An automatic truck charges through two copper strips on its flank. Each strip is held by two M8 screws through plastic, and its cable sits on the inner end of one of them. Design the piece around each screw, between the strip and the brass washer under the cable's lug.
- It passes an 8 mm acetal plate and a 3 mm ABS cover, both with 14.5 mm holes.
- The strip lies flat on the acetal plate, the washer on the inside of the cover.
- It carries up to 100 A into the lug, for long periods.
- The joint must stay tight for years although both plastics creep and warm up.
- 400 a year.

Plastic clamped under a screw creeps, the joint loosens, and a loose joint at 100 A gets hot. So the clamping force must run through metal from strip to washer, and the same metal can carry the current.

The sleeve is 11.1 mm long, +0.1/0, a tenth more than both plastics. It is 14 mm across to fit their holes and bored 8.5 mm for the screw. That leaves 97 mm² of section, about 1 A/mm² at full current. Even at the ends, where a 0.5 mm chamfer narrows the ring, it is 1.3 A/mm².

A sleeve of just 11 mm would have nothing to spare: where sheet and cover together come out 0.2 mm over 11 mm, the plastics could take the screw's whole force, and the joint would loosen as they creep. The extra tenth alone doesn't cover that, so the sleeve relies on a facing that is asked of the acetal plate's designer: where both plastics together exceed 11 mm at a hole, the acetal is faced until they measure 11 mm, under the whole strip, which would only bridge a recess round the hole. Strip and washer then clear the plastics by a tenth or two, or by more where these come out thinner, which does no harm.

Copper is chosen because it sits between a copper strip and a brass washer. At 100 A the sleeve itself makes only about 0.02 W, so the end faces matter more than the body. They are turned square and left bare. The chamfers help it into the holes from either end.

The part in build123d (millimetres):

```python
"""Contact sleeve."""

import math
from build123d import *

WALL = 3  # formed covers
CONTACT_T, CONTACT_SLEEVE = 8, 14
CONTACT_PROUD = 0.1  # +0.1/0: the sleeve is so much longer than both plastics; with the acetal faced so that they are 11 at most, the screw never clamps them


def outline(points):
    """A flat face through corners (x, y) or (x, y, radius)."""
    corners, arcs = [Vector(*p[:2]) for p in points], []
    for k, (corner, point) in enumerate(zip(corners, points)):
        a, b = (corners[k - 1] - corner).normalized(), (corners[(k + 1) % len(corners)] - corner).normalized()
        radius, half = (*point, 0)[2], math.radians(a.get_angle(b)) / 2
        leg = radius / math.tan(half)
        arcs.append((corner + a * leg, corner + (a + b).normalized() * (radius / math.sin(half) - radius), corner + b * leg) if radius else (corner,))
    edges = []
    for arc, after in zip(arcs, arcs[1:] + arcs[:1]):
        if len(arc) > 1:
            edges.append(Edge.make_three_point_arc(*arc))
        if (after[0] - arc[-1]).length > 1e-5:
            edges.append(Edge.make_line(arc[-1], after[0]))
    face = Face(Wire(edges))
    return face if face.normal_at().Z > 0 else -face


def turned(points, on=Plane.XY, mode=Mode.ADD):
    """Revolves a closed profile of (diameter, z), or (diameter, z, chamfer), about a plane's z axis."""
    spots, section = [Vector(p[0] / 2, p[1]) for p in points], []
    for k, (spot, point) in enumerate(zip(spots, points)):
        section += [spot + (other - spot).normalized() * point[2] for other in (spots[k - 1], spots[(k + 1) % len(spots)])] if len(point) > 2 else [spot]
    revolve(Location(on) * Location(Plane.XZ) * outline([(p.X, p.Y) for p in section]), Axis(on.origin, on.z_dir), mode=mode)


outside = CONTACT_SLEEVE
bore = 8.5
length = CONTACT_T + WALL + CONTACT_PROUD
edge = 0.5

with BuildPart() as sleeve:
    turned([(bore, 0), (outside, 0, edge), (outside, length, edge), (bore, length)])

result = sleeve.part
```
